At the elbow of a robot's camera mast, two parallel bars end in pieces that hold a fixed 8 mm axle between them. Each bar is a rectangular tube, 20 x 15 mm with 1.5 mm walls, that stops 14 mm short of the axle's centre and has a 3 mm pin hole 28 mm from it, straight through the 20 mm height and midway across the 15 mm, which lies along the axle. The upper link swings on the axle, with a bush flange 0.2 mm from the bar's inner face. The axle must not turn in the bars, though the elbow's drive twists it with up to 7.6 N m, and one end may take it all. Dust and splashes reach the joint. Four pieces are made a year.

The tube's 1.5 mm walls are too thin to grip an axle, so a solid end has to. It is milled from 6061 flat bar at the tube's own 20 x 15 mm, which keeps the inner face flush beside the swinging link. The end is round, R10 about the axle.

A 3 mm cross hole runs through the 8 mm bore, so one spring pin locks the axle. At 7.6 N m each side of the pin carries 7.6 / 0.008 = 950 N.

The plug is 28 mm long and 0.15 mm smaller all round than the tube's inside, for a film of adhesive; a second pin secures it halfway. Bending there makes 7,600 / 404 = 19 MPa. The piece is symmetrical, so left and right are the same.

CAD program (build123d, mm):

```python
"""Bar end."""

from functools import cache
from build123d import *

LEAD_IN = 0.5
LOWER_L = 413
BAR_W = 20
BAR_T = 15
TUBE_WALL = 1.5
BLOCK_L, BAR_END_L, PLUG_L, BOND = 20, 14, 28, 0.15  # BOND: the play of a plug in its tube, on each side
PIVOT_D = 8
PIN_D = 3
BAR_PIN_XS = (BLOCK_L + PLUG_L / 2, LOWER_L - BAR_END_L - PLUG_L / 2)
DOWN = (Align.CENTER, Align.CENTER, Align.MAX)
TO_RIGHT = Rot(-90, 0, 0)
TO_LEFT = Rot(90, 0, 0)


def bore(d, depth):
    """A hole that goes down from the current places."""
    Cylinder(d / 2, depth, align=DOWN, mode=Mode.SUBTRACT)


def lead_in(d, size=LEAD_IN):
    Cone(d / 2, d / 2 + size, size, align=DOWN, mode=Mode.SUBTRACT)


PLUG_W, PLUG_T = BAR_W - 2 * (TUBE_WALL + BOND), BAR_T - 2 * (TUBE_WALL + BOND)


def round_end(thick, length):
    """The side of a link's end: round about the origin, square at x = length."""
    with BuildSketch(Plane.XZ) as end:
        Circle(thick / 2)
        with Locations((length / 2, 0)):
            Rectangle(abs(length), thick)
    return end.sketch


def plug(x, ys, width, thick):
    """The sections of spigots that are bonded or screwed into a tube."""
    with BuildSketch(Plane.YZ.offset(x)) as section:
        with Locations(*[(y, 0) for y in ys]):
            RectangleRounded(width, thick, 1)
    return section.sketch


@cache
def make_bar_end():
    with BuildPart() as end:
        extrude(round_end(BAR_W, -BAR_END_L), BAR_T / 2, both=True)
        extrude(plug(-BAR_END_L, [0], PLUG_T, PLUG_W), -PLUG_L)
        chamfer(end.edges().group_by(Axis.X)[0], LEAD_IN)
        with Locations(Pos(0, BAR_T / 2, 0) * TO_RIGHT):
            bore(PIVOT_D, BAR_T)
        with Locations(Pos(0, BAR_T / 2, 0) * TO_RIGHT, Pos(0, -BAR_T / 2, 0) * TO_LEFT):
            lead_in(PIVOT_D)
        with Locations((0, 0, BAR_W / 2), (BAR_PIN_XS[1] - LOWER_L, 0, BAR_W / 2)):
            bore(PIN_D, BAR_W)
    return end.part


result = make_bar_end()
```
